- Middle part of an indoor robot's rear cover; it comes off for battery changes.
- Datum: the robot's middle on the floor; x is backward, z up, in mm.
- Surface: x = 424 at z 215 and 392, with a waist of 405 at z 318; gently curved across.
- Corner covers join at 180 each side, with 8 mm pegs at z 190, 290 and 400.
- Deck: 3 mm thick, ends at x 378; its top is there at z 424 in the middle, and falls to 416 at 180 each side.
- Chassis plate: top at z 308, M5 screws from below at x 346, 122 each side.
- Bumper beam: top at z 182, M5 screws from below at x 388, in the middle and 135 each side.
- Two range sensors, 22 mm bodies and 30 mm faces, 120 each side at z 260.
- A switch knob, 36 mm across, passes out 52 left at z 342.
- Open below z 145, where the drop sensors under the beam look out. Disinfectant fog. 50 a year.

So many seats and lugs on a curved skin would need a mould with slides. For 50 a year I print it in nylon powder, standing on its end, since its 360 mm then fit a 380 mm machine. It is filled and painted.

The skin is 3 mm, doubled to 6 mm along the last 10 mm at each side, which doubles the glue face. Of the three peg holes on a side, the one at z 290 is round. The others are slots pointing at it, because two prints never shrink alike.

Screws from below enter lugs 12 mm thick with flanged M5 inserts, whose flanges bear on the metal, so the nylon is not crushed. A ledge reaches under the deck's end, and two upright ribs, 6 mm thick, stiffen the skin.

The range sensors sit 5 mm deep, out of the way of knocks. The knob has a 42 mm hole. Four slots of 220 × 3.5 mm lie above it.

The model, in CadQuery:

```python
"""Tail. Here x points forward, so the part lies at negative x; y points left."""

import math
import cadquery as cq

SIDES = (-1, 1)

WALL = 3
SEAM = 0.6
DECK_FLAT = 120
SILL_Z = 50
BODY_ROWS = [
    (-440, 205, 238, 310, 214, 402, 25, 414), (-390, 227, 253, 312, 226, 408, 25, 422), (-340, 242, 261, 314, 231, 415, 25, 430),
    (-280, 250, 265.3, 317, 232, 424, 25, 440), (-200, 251, 266.2, 322, 231, 434, 25, 451), (-100, 251, 266.6, 328, 229, 445, 25, 460),
    (0, 251, 266.9, 334, 228, 452, 22, 462), (100, 251, 267.2, 339, 227, 455, 18, 462), (200, 251, 267.4, 343, 225, 456, 13, 462),
    (265, 247, 267, 346, 220, 455, 11, 462), (315, 227, 263, 348, 213, 454, 10, 462), (355, 198, 252, 349, 206, 453, 10, 462), (415, 146, 226, 350, 197, 449, 10, 457)]
END_Y = (0, 100, 160, 200, 230, 255, 280)
TAIL_ROWS = [
    (120, 388, 387, 383, 375, 362, 345, 320), (165, 412, 411, 407, 399, 386, 368, 342), (215, 424, 423, 419, 411, 398, 380, 354),
    (270, 416, 415, 411, 402, 387, 367, 341), (318, 405, 404, 400, 391, 376, 355, 329), (355, 413, 412, 409, 402, 390, 372, 348),
    (392, 424, 423, 421, 417, 408, 394, 373), (420, 416, 415, 413, 409, 400, 386, 365), (450, 388, 387, 385, 381, 372, 358, 337)]
PANEL_END = -378
FASCIA_HALF = 180
TAIL_BOTTOM = 145
GRILLE_Z = (371, 381, 391, 401)
GRILLE_SLOT = 3.5
SONAR_D = 22
TAIL_SONAR = (120, 260)
LUG_Y, LUG_X, LUG_T, RIB_Y = 122, -346, 12, (88, 94)
SEAM_PEGS = (290, 190, 400)
PEG_D = 8
PEG_BOSS = 14
PEG_HOLE, PEG_SLOT = PEG_D + 0.3, PEG_D + 2
BEAM_Z, BEAM_T = 176, 6
BEAM_TOP = BEAM_Z + BEAM_T
BEAM_LUGS = [(-388, 0), (-388, -135), (-388, 135)]
LUG_INSERT = (7, 8, 9, 1)  # diameter and length of the M5 insert and of its flange, which bears on the metal round the screw's hole
PLATE_Z = 302
PLATE_T = 6
PLATE_TOP = PLATE_Z + PLATE_T
ISOLATOR_AT = (-394, 52, 342)
ISOLATOR_KNOB = 36


def block(x0, x1, y0, y1, z0, z1):
    return cq.Solid.makeBox(abs(x1 - x0), abs(y1 - y0), abs(z1 - z0), cq.Vector(min(x0, x1), min(y0, y1), min(z0, z1)))


def rod(d, start, end, at, way):
    """A cylinder from start to end, measured along way from at."""
    at, way = cq.Vector(at), cq.Vector(way)
    return cq.Solid.makeCylinder(d / 2, end - start, at + way * start, way)


def outline(x, points):
    """A closed wire square to the x axis, through (y, z, corner radius)."""
    path = cq.Workplane("YZ", origin=(x, 0, 0)).moveTo(*points[0][:2])
    for k, (u, v, r) in enumerate(points):
        if k == 0:
            continue
        if not r:
            path = path.lineTo(u, v)
            continue
        p = cq.Vector(u, v)
        a, b = ((cq.Vector(*points[i][:2]) - p).normalized() for i in (k - 1, k + 1))
        half = math.acos(a.dot(b)) / 2
        start, end = p + a * (r / math.tan(half)), p + b * (r / math.tan(half))
        middle = p + (a + b).normalized() * (r / math.sin(half) - r)
        path = path.lineTo(start.x, start.y).threePointArc((middle.x, middle.y), (end.x, end.y))
    return path.close().val()


def both_sides(half):
    """The whole of an outline that is given for u > 0."""
    return half + [(-u, *rest) for u, *rest in half[::-1]]


def grown(points, by):
    """An anticlockwise outline moved outward; by has one distance for each side."""
    out = []
    for k, (u, v, *r) in enumerate(points):
        p = cq.Vector(u, v)
        a = (p - cq.Vector(*points[k - 1][:2])).normalized()
        b = (cq.Vector(*points[(k + 1) % len(points)][:2]) - p).normalized()
        turn = a.cross(b).z
        q = p + (a * by[k] - b * by[k - 1]) * (1 / turn)
        out.append((q.x, q.y, max(r[0] + math.copysign(1, turn) * (by[k] + by[k - 1]) / 2, 0) if r else 0))
    return out


def slope(rows, k, i):
    a, b = rows[max(k - 1, 0)], rows[min(k + 1, len(rows) - 1)]
    return (b[i] - a[i]) / (b[0] - a[0])


def even(rows, count):
    """Rows at even steps, on curves that pass through the given ones and never overshoot them."""
    def rate(k, i):
        sides = [(rows[j + 1][i] - rows[j][i]) / (rows[j + 1][0] - rows[j][0]) for j in (k - 1, k) if 0 <= j < len(rows) - 1]
        return 2 * sides[0] * sides[-1] / (sides[0] + sides[-1]) if sides[0] * sides[-1] > 0 else 0

    out = []
    for n in range(count + 1):
        place = rows[0][0] + (rows[-1][0] - rows[0][0]) * n / count
        k = max(j for j in range(len(rows) - 1) if rows[j][0] <= place)
        h = rows[k + 1][0] - rows[k][0]
        t = (place - rows[k][0]) / h
        out.append((place, *(a + (b - a) * t * t * (3 - 2 * t) + h * t * (1 - t) * (rate(k, i) * (1 - t) - rate(k + 1, i) * t) for i, (a, b) in enumerate(zip(rows[k], rows[k + 1])) if i)))
    return out


def flanks(inset=0):
    """Flanks, shoulders and deck as one long body, inset under the skin."""
    wires, given = [], even(BODY_ROWS, 19)
    for k, (x, sill, wide, crease, top, high, r, deck) in enumerate(given):
        half = [(sill, SILL_Z), (wide, crease), (top, high, r), (DECK_FLAT, deck, 250)]
        lean = [(slope(given, k, 1) + slope(given, k, 2)) / 2, (slope(given, k, 2) + slope(given, k, 4)) / 2, slope(given, k, 5), slope(given, k, 7)]
        by = [-inset * math.hypot(1, s) for s in lean]
        wires.append(outline(x, grown(both_sides(half), by + by[2::-1] + [inset])))
    return cq.Solid.makeLoft(wires)


def beyond(inset=0):
    """All that lies behind the tail."""
    wires = []
    heights = [row[0] for row in TAIL_ROWS]
    for j in range(1 - len(END_Y), len(END_Y)):
        y, points = math.copysign(END_Y[abs(j)], j), []
        for k, row in enumerate(TAIL_ROWS):
            across = slope(list(zip(END_Y, row[1:])), abs(j), 1) if j else 0
            points.append(cq.Vector(inset * math.hypot(1, across, slope(TAIL_ROWS, k, 1 + abs(j))) - row[1 + abs(j)], y, row[0]))
        far = [points[-1], cq.Vector(-480, y, heights[-1]), cq.Vector(-480, y, heights[0]), points[0]]
        edges = [cq.Edge.makeSpline(points, parameters=heights), *(cq.Edge.makeLine(a, b) for a, b in zip(far, far[1:]))]
        wires.append(cq.Wire.assembleEdges(edges))
    return cq.Solid.makeLoft(wires)


def hull(inset=0):
    zone = block(inset - 240, -470, -290, 290, 135 - inset, 474)
    return flanks(inset).intersect(zone).cut(beyond(inset))


def on_skin(body, start, way):
    """Where a line from outside first meets a body: the point, and the normal that points out."""
    start, way = cq.Vector(start), cq.Vector(way)
    inside = cq.Edge.makeLine(start, start + way * 500).intersect(body)
    spot = min(inside.Vertices(), key=lambda v: (v.Center() - start).Length)
    point = spot.Center()
    normal = min(body.Faces(), key=lambda f: f.distance(spot)).normalAt(point)
    return point, normal if normal.dot(way) < 0 else normal * -1


outer = hull()
outside = beyond(WALL / 2)
under_deck = flanks(WALL)


def facing(y, z):
    return on_skin(outer, (-480, y, z), (1, 0, 0))


def with_insert(body, x, y):
    """Bored for a flanged insert that is set from below, flush with the lower face."""
    d, _, flange, t = LUG_INSERT
    return cq.Workplane(obj=body).faces("<Z").workplane(origin=(x, y, 0)).cboreHole(d, flange + 0.4, t)


def lug(y, reach):
    """Takes an insert, for a screw from under the chassis plate."""
    return with_insert(block(LUG_X + 16, reach, y - 14, y + 14, PLATE_TOP, PLATE_TOP + LUG_T), LUG_X, y)


def beam_lug(x, y):
    """Takes an insert, for a screw from under the bumper beam."""
    return with_insert(block(x + 8, -440, y - 9, y + 9, BEAM_TOP, BEAM_TOP + LUG_T).cut(outside), x, y)


def seam_spots(side):
    """Where the pegs cross the seam beside a corner."""
    return [cq.Vector(facing(side * FASCIA_HALF, z)[0].x + 11, side * FASCIA_HALF, z) for z in SEAM_PEGS]


def peg_holes(mouths, way, depth):
    """The first is round. The others are slots that point at it, for two prints never shrink alike."""
    first, *others = mouths
    slots = [cq.Workplane(cq.Plane(mouth, first - mouth, way)).slot2D(PEG_SLOT, PEG_HOLE).extrude(depth) for mouth in others]
    return [rod(PEG_HOLE, 0, depth, first, way), *slots]


def ledge(edge):
    """Reaches under the end of the deck."""
    half = [(y, round(on_skin(under_deck, (edge, y, 480), (0, 0, -1))[0].z - 0.5, 1)) for y in (175, 140, 100)]
    points = both_sides([(y, z - 4) for y, z in half[::-1]] + half)
    return cq.Workplane("YZ", origin=(edge - 14, 0, 0)).polyline(points).close().extrude(24).cut(outside)


# the skin is twice as thick beside the seams
thin = hull(WALL).intersect(block(-475, -235, 10 - FASCIA_HALF, FASCIA_HALF - 10, 120, 478))
skin = outer.cut(hull(2 * WALL)).cut(thin)
part = cq.Workplane(obj=skin.intersect(block(-475, PANEL_END - SEAM, -FASCIA_HALF, FASCIA_HALF, TAIL_BOTTOM, 478)))

added, removed = [ledge(PANEL_END), *(beam_lug(*spot) for spot in BEAM_LUGS)], []
lug_reach = facing(LUG_Y, PLATE_TOP + LUG_T)[0].x + 1.5
rib_zone = beyond(26)
for s in SIDES:
    added.append(lug(s * LUG_Y, lug_reach))
    added.append(block(-475, -340, s * RIB_Y[0], s * RIB_Y[1], BEAM_TOP, 340).intersect(rib_zone).cut(outside))

    # the boss and the bores for a range sensor that lies 5 under the skin
    seat = facing(s * TAIL_SONAR[0], TAIL_SONAR[1])
    added.append(rod(36, -12, -2.5, *seat))
    removed += [rod(30.4, -5, 6, *seat), rod(SONAR_D + 0.1, -20, 0, *seat)]

    # the peg bosses at the seam, and their holes
    spots, inward = seam_spots(s), cq.Vector(0, -s, 0)
    added += [rod(PEG_BOSS, 0, 8, spot, inward) for spot in spots]
    removed += peg_holes(spots, inward, 6.5)

removed.append(rod(ISOLATOR_KNOB + 6, -440, -390, (0, *ISOLATOR_AT[1:]), (1, 0, 0)))
removed += [
    cq.Workplane("YZ", origin=(-440, 0, z - 3)).rect(220, GRILLE_SLOT).extrude(45).edges("|X").fillet(1.5)
    for z in GRILLE_Z]

for body in added:
    part = part.union(body)
for body in removed:
    part = part.cut(body)

result = part
```
